Cover for the electronics at the end of a robot's shoulder joint. People work next to it and will bump into it, so no edge or screw head may stand out. It has to keep out dust and splashes (IP54) and come off for service.

z is measured along the joint's axis from the housing's far end. The housing is 194 mm across. Its rim slants by 20°: z 215 on the +x side, 144 on the −x side. A foam gasket, 3 mm thick, lies on the rim and seals when squeezed to 2 mm.

Three posts with M4 threads stand on a 90 mm circle at 0°, 120° and 240°, with their ends at z 237.6. Below them lies a drive board, 120 mm across, top at z 217.6, with plugs 8 mm high and their cables. 500 a year, in the customer's colour.

A thin, rounded, coloured shell at 500 a year suits moulded ABS: the colour is in the material, and scratches don't show bare metal. The wall is 2.5 mm, and 2 mm round the screws' wells.

The shell is a drum with 1° of draft. On top a flat band lies between two 30° bevels. The outer edge is rounded by 11 mm, and so are the two ridges beside the band, which would otherwise stand out as sharp edges of 150°. With one radius the roundings run into each other, so a bump meets no corner there. The inside is rounded to match, by 8.5 mm, which keeps the wall at 2.5 mm. On the +x side the draft sets the shell 1.3 mm inside the housing, where the outer edge of the housing's rim would stand out; the housing's designer is asked to round that edge by 1 mm. Inside, the ceiling is 34 mm above the board at the middle, but only 10 mm at the board's −x edge. That leaves 2 mm over a plug, so cables must leave the plugs there sideways. The model below shows only the cover, without the housing's rim and these cables.

The screws sit in three wells that reach down to the posts. Their floors rest on the post ends, so tightening doesn't bend the shell, and the M4 heads disappear about 10 mm deep. The wells have 1.5° of draft and lie along the drum's axis, so the mould needs no slides.

The rim follows the housing's slant, 2 mm above it, so the foam is squeezed by a third. Only the screw heads close the wells' holes, so splashes there are to be tested.

The part in FreeCAD (millimetres):

```python
"""Cap 45."""

import math
import FreeCAD as App
import Part
from FreeCAD import Vector

CLEAR = {3: 3.4, 4: 4.5, 5: 5.5, 6: 6.6, 8: 9, 10: 11, 12: 13.5}
SIDES = (-1, 1)
CAP_WALL = 2.5
CAP_DRAFT = 1
GASKET_GAP = 2
CAP_BAND, CAP_BEVELS = (-0.2, 0.55), (30, 30)  # the flat band, in radii, and the slopes beside it
BOARD_T = 1.6
BOARD_GAP = 12
SHIELD_PILOT = 2


class Size:
    """One size of joint. z runs from the housing's output face toward the cap, x toward the branch."""

    def __init__(self, d, rim, slant, top, cap_edge, clamp, hub_web, cup, web, stator, winding_gap, tube_bearing, shield_t, m, brake, post_pcd, post):
        self.d = d
        self.rim = rim
        self.slant = slant
        self.top = top
        self.cap_edge = cap_edge
        self.clamp = clamp  # thickness, lip, screw circle, thread, screws, their length
        self.hub_web = hub_web
        self.cup = cup  # diameter, length
        self.web = web
        self.stator = stator  # outside, bore, stack, winding head
        self.winding_gap = winding_gap  # air beyond each winding head
        self.tube_bearing = tube_bearing
        self.shield_t = shield_t
        self.m = m
        self.brake = brake  # outside, height, screw circle, screw length
        self.post_pcd = post_pcd
        self.post = post

    r = property(lambda s: s.d / 2)
    roller_z = property(lambda s: s.clamp[0])
    hub_z = property(lambda s: s.roller_z + 2)
    cup_z = property(lambda s: s.hub_z + s.hub_web)
    web_z = property(lambda s: s.cup_z + s.cup[1] + 1)
    motor_z = property(lambda s: s.web_z + s.web)
    stack_z = property(lambda s: s.motor_z + s.winding_gap + s.stator[3])
    winding_end = property(lambda s: s.stack_z + s.stator[2] + s.stator[3])
    motor_end = property(lambda s: s.winding_end + s.winding_gap)
    shield_z = property(lambda s: s.motor_end + SHIELD_PILOT)
    brake_z = property(lambda s: s.shield_z + s.shield_t)
    bracket_z = property(lambda s: s.brake_z + s.brake[1] + 10)
    bracket_top = property(lambda s: s.bracket_z + s.tube_bearing[2] + 1)
    board_z = property(lambda s: s.bracket_top + BOARD_GAP)
    post_top = property(lambda s: s.board_z + BOARD_T + s.post)

    def rim_plane(self, above=0.0):
        """The slanted seat of the cap: it is highest over the branch."""
        seat = Vector(0, 0, self.rim - self.r * math.tan(math.radians(self.slant)))
        turn = App.Rotation(Vector(0, 1, 0), -self.slant)
        return App.Placement(seat + turn.multVec(Vector(0, 0, above)), turn)

    def post_spots(self, z):
        return circle(self.post_pcd, 3, z)


LARGE = Size(  # J2
    d=194, rim=215, slant=20, top=254, cap_edge=11,
    # what the housing hides
    clamp=(12, 5, 176, 6, 12, 35), hub_web=8, cup=(117, 58), web=20,
    stator=(132, 86, 32, 7), winding_gap=2, tube_bearing=(25, 37, 7),
    shield_t=9, m=4, brake=(76, 24, 66, 25), post_pcd=90, post=20)


def circle(pcd, count, z):
    """Places on a bolt circle."""
    angles = [2 * math.pi * k / count for k in range(count)]
    return [Vector(pcd / 2 * math.cos(a), pcd / 2 * math.sin(a), z) for a in angles]


def drilled(shape, spots, d, depth):
    return shape.cut([Part.makeCylinder(d / 2, depth, spot - Vector(0, 0, depth)) for spot in spots])


def cap_body(s, inset=0.0):
    """A drafted drum under a flat band and two bevels, with all edges of its top rounded."""
    low, far, top = s.rim - s.d * math.tan(math.radians(s.slant)) - 2, s.r + 5, s.top - inset
    slopes = [math.tan(math.radians(a)) for a in CAP_BEVELS]
    x0, x1 = (s.r * share - side * inset * math.tan(math.radians(a / 2)) for share, side, a in zip(CAP_BAND, SIDES, CAP_BEVELS))
    drum = Part.makeCone(s.r - inset, s.r - inset - s.top * math.tan(math.radians(CAP_DRAFT)), s.top, Vector(0, 0, low))
    points = [(-far, low), (far, low), (far, top - (far - x1) * slopes[1]), (x1, top), (x0, top), (-far, top - (far + x0) * slopes[0])]
    outline = Part.makePolygon([Vector(x, -far, z) for x, z in points + points[:1]])
    body = drum.common(Part.Face(outline).extrude(Vector(0, 2 * far, 0)))
    # the ridges beside the flat band share the outer edge's radius, so that the roundings meet smoothly
    edges = [edge for edge in body.Edges if edge.BoundBox.ZMin > low + 1]
    return body.makeFillet(s.cap_edge - inset, edges)


def cap_wells(s, wall=0.0):
    """The three drafted wells for the cap's screws."""
    floor, radius, height = s.post_top + CAP_WALL - wall, s.m + 0.5 + 0.8 * wall, s.top - s.post_top
    return [Part.makeCone(radius, radius + height * math.tan(math.radians(1.5)), height, spot) for spot in s.post_spots(floor)]


s = LARGE

room = cap_body(s, CAP_WALL).cut(cap_wells(s, CAP_WALL))
cap = cap_body(s).cut(room)
cap = cap.cut(cap_wells(s))
cap = drilled(cap, s.post_spots(s.post_top + CAP_WALL), CLEAR[s.m], CAP_WALL)
below = Part.makeBox(2 * s.d, 2 * s.d, s.d, Vector(-s.d, -s.d, -s.d))
cap = cap.cut(below.transformed(s.rim_plane(GASKET_GAP).toMatrix()))

result = cap
Part.show(result)
```
